- Covers a key board on a laboratory instrument: 13 keys, used in wet gloves in a dark room, wiped with ethanol.
- Datum: the board's top face, z 0; u across, v up.
- It sits in a recess 1 mm larger all round than the board, whose corners are (-1.5, 0), (59, 0), (73, 85), (11, 255), (-16.5, 253), (0.5, 165), rounded at 60 mm at (73, 85), 300 mm at (0.5, 165) and 3 mm at the others. The board's plug is on its back at (44, 11), over a 16 x 12 mm slot in the recess's floor.
- Snap domes, 0.36 mm high with their tape (6 x 13 mm), trip at about 2.3 N. Eight lie at u 14 and 34.5, v 26, 43.5, 62.5, 81.5. Five lie from (23, 116) to (14.2, 194), evenly stepped.
- Nine lamps must show: (-4, 240), (-2, 226), (8.5, 26), (40, 26), and one near the left end of each of the five upper keys.
- Chips up to 2 mm high at (24, 10) and (28, 98).
- 1,000 a year.

Wet gloves and ethanol rule out separate caps with gaps. One closed silicone mat covers everything, and being translucent it lets the lamps shine through without windows. It is pressed in a two-plate mould.

The mat is 3 mm thick and stands 0.8 mm proud at each key, so fingers find the keys in the dark. Small dots 0.3 mm high mark the lamps. Under each key a room 2.2 mm deep, 0.8 mm larger than the key all round, leaves a 0.8 mm skin round it that lets the key sink. The same depth clears the chips.

A conical pip in each room carries the push to the dome. Its 2 mm tip presses the middle only, and its 5 mm root keeps it from folding. The tip ends at 0.45 mm, 0.09 above the taped dome, so a resting key doesn't load it.

The lower keys are 17 x 12 mm, which leaves 1.9 mm of mat between rooms to glue down.

Without a way out for the air, the glue would shut each room airtight. A lower key that sinks 0.3 mm over some 200 mm² would squeeze 60 of the room's 450 mm³ of air, which pushes back with up to 3 N, more than the dome itself. So grooves 2 mm wide and 0.5 mm deep in the underside join all rooms and pockets. They run lengthwise at u 20, 30 and 1, which leaves the 1.9 mm strips whole, and none reaches the mat's edge, where ethanol could get in. The board's designer is asked for a 1 mm hole at (37.5, 10), which lets the air out of the lower chip pocket into the slot behind.

CAD program (build123d, mm):

```python
"""Keypad. The membrane panel as a closed, translucent mat over snap domes; the lamps shine through its skin"""

from build123d import *

LOW = (Align.CENTER, Align.CENTER, Align.MIN)
KEYPAD = ((-1.5, 0, 3), (59, 0, 3), (73, 85, 60), (11, 255, 3), (-16.5, 253, 3), (0.5, 165, 300))
LIGHT_KEYS = [(23 - 2.2 * k, 116 + 19.5 * k, 36 - 2.2 * k, 14, 4) for k in range(5)]
LENS_KEYS = [(u, v, 17, 12, 5.5) for v in (26, 43.5, 62.5, 81.5) for u in (14, 34.5)]
KEYS = LENS_KEYS + LIGHT_KEYS
LEDS = [(-4, 240), (-2, 226), *[(u - w / 2 + 4, v) for u, v, w, *_ in LIGHT_KEYS], (8.5, 26), (40, 26)]
MAT = 3
KEY_RISE = 0.8
LED_D = 2
LED_RISE = 0.3
MAT_ROOM = 2.2
PIP_Z = 0.45
KEY_PIP = (2, 5)
KEY_CHIPS = ((24, 10), (28, 98))
MAT_POCKETS = [(*KEY_CHIPS[0], 30, 10), (*KEY_CHIPS[1], 20, 10), (-2, 231, 10, 25)]  # over the chips and the two status lamps
AIRWAYS, AIRWAY_DEEP = [(20, 102, 2, 184), (30, 54, 2, 88), (1, 212, 2, 36)], 0.5  # grooves that join all rooms and pockets; the board's hole at (37.5, 10) vents them


def rounded(corners, both=False):
    """A polygon from corners (x, y, radius); both: with their mirror images."""
    corners = [*corners, *[(-x, y, r) for x, y, r in corners[::-1] if both]]
    with BuildSketch() as s:
        Polygon(*[c[:2] for c in corners], align=None)
        for x, y, r in corners:
            if r:
                fillet(s.vertices().sort_by_distance((x, y))[0], r)
    return s.sketch.face()


def frame(x, z, width, height, out=0, radius=6):
    """A rounded rectangle, grown by out."""
    return rounded([(x + a * (width / 2 + out), z + b * (height / 2 + out), radius + out) for a, b in ((-1, -1), (1, -1), (1, 1), (-1, 1))])


def flat(face, thickness, *less):
    """A flat piece from its outline, less faces and (points, diameter)."""
    with BuildPart() as p:
        with BuildSketch():
            add(face)
            for cut in less:
                if isinstance(cut, Face):
                    add(cut, mode=Mode.SUBTRACT)
                else:
                    with Locations(*cut[0]):
                        Circle(cut[1] / 2, mode=Mode.SUBTRACT)
        extrude(amount=thickness)
    return p.part


with BuildPart() as p:
    add(flat(rounded(KEYPAD), MAT))
    with BuildSketch(Plane.XY.offset(MAT)):
        add([frame(*key[:4], radius=key[4]) for key in KEYS])
    extrude(amount=KEY_RISE)
    with BuildSketch():
        add([frame(*key[:4], 0.8, key[4]) for key in KEYS] + [frame(*pocket, radius=2) for pocket in MAT_POCKETS])
    extrude(amount=MAT_ROOM, mode=Mode.SUBTRACT)
    with BuildSketch():  # before the pips, whose tips reach down into the grooves' depth
        add([frame(*airway, radius=0.5) for airway in AIRWAYS])
    extrude(amount=AIRWAY_DEEP, mode=Mode.SUBTRACT)
    with Locations(*[(u, v, PIP_Z) for u, v, *_ in KEYS]):
        Cone(KEY_PIP[0] / 2, KEY_PIP[1] / 2, MAT_ROOM - PIP_Z, align=LOW)
    with Locations(*[(u, v, MAT + KEY_RISE * (k > 1)) for k, (u, v) in enumerate(LEDS)]):
        Cylinder(LED_D / 2, LED_RISE, align=LOW)

result = p.part
```
